Shaft for a sprung slipping clutch in a small plastic gearbox. Heights from its lower end:

- Lower bearing: blind 2.15 mm plastic bore, -0.2 to 2.3 mm.
- Nylon pinion, bore 1.96 mm, 2.7 to 8.6 mm: fixed to the shaft, its top exactly at 8.6. It takes 17 N sideways at 5 mm.
- Loose gear, bore 3.15 mm, 8.6 to 11.6 mm, sliding up 0.4 mm at each slip; 6 N sideways.
- Coil spring, 5.2 mm outside and 4 mm inside, standing on the gear at 10.8. It must be held at 9 mm length and pushes up with 11 N.
- Upper bearing: 2.15 mm plastic bore, 21.0 to 26.2 mm; its lower face limits the shaft's rise.
- Speed about 60 rpm, greased, indoors.
- 50,000 a year.

Spring, gear and pinion should go together before they enter the gearbox, with no clip to lose. One stepped shaft does that. A 5.2 mm collar at 19.8 to 20.8 mm holds the spring's upper end, and the pinion pressed on below closes the stack. The spring's 11 N then stays within the shaft and loads neither bearing.

Between pinion and collar the shaft is 3 mm thick, to guide the sliding gear. The step down to 2 mm at 8.6 mm is the shoulder that stops the pinion, and the lower end is knurled to grip it. Both ends run at 2 mm in the plastic bores. The collar leaves 0.2 mm of end play under the upper bearing.

With both side loads acting one way, bending at the step is about 70 N mm, or 70 / 0.785 = 89 MPa on 2 mm. Soft C10C steel bears that. At this volume cold heading upsets the collar from wire instead of turning away a 5.2 mm bar.

CAD program (FreeCAD, mm):

```python
"""Clutch shaft. The spring bears on the collar. Knurled where its pinion sits; drawn plain"""

import FreeCAD as App
import Part
from FreeCAD import Vector

LEAD_IN = 0.3
PIN_D = 2
AXLE_D = 3
SHAFT_COLLAR_D = 5.2
SHAFT_COLLAR_T = 1
DETENT_Z = 82
CLUTCH_SHAFT_Z = 73.4
CLUTCH_SHAFT_L = 26
SPRING_Z = 84.2
SPRING_L = 9


def turned(*profile):
    """A profile of (radius, z) revolved about Z."""
    points = [Vector(r, 0, z) for r, z in profile]
    face = Part.Face(Part.makePolygon(points + points[:1]))
    return face.revolve(Vector(0, 0, 0), Vector(0, 0, 1), 360)


def shaft_profile(*steps):
    """A shaft from z = 0 with chamfered ends; each step is a diameter and the z at which it ends."""
    corners = [(d / 2, z) for (d, end), start in zip(steps, (0, *(end for d, end in steps))) for z in (start, end)]
    (first, _), (last, length) = corners[0], corners[-1]
    return [(0, 0), (first - LEAD_IN, 0), (first, LEAD_IN), *corners[1:-1], (last, length - LEAD_IN), (last - LEAD_IN, length), (0, length)]


def clutch_shaft_profile():
    collar = SPRING_Z + SPRING_L - CLUTCH_SHAFT_Z
    return shaft_profile((PIN_D, DETENT_Z - CLUTCH_SHAFT_Z), (AXLE_D, collar), (SHAFT_COLLAR_D, collar + SHAFT_COLLAR_T), (PIN_D, CLUTCH_SHAFT_L))


result = turned(*clutch_shaft_profile())
Part.show(result)
```
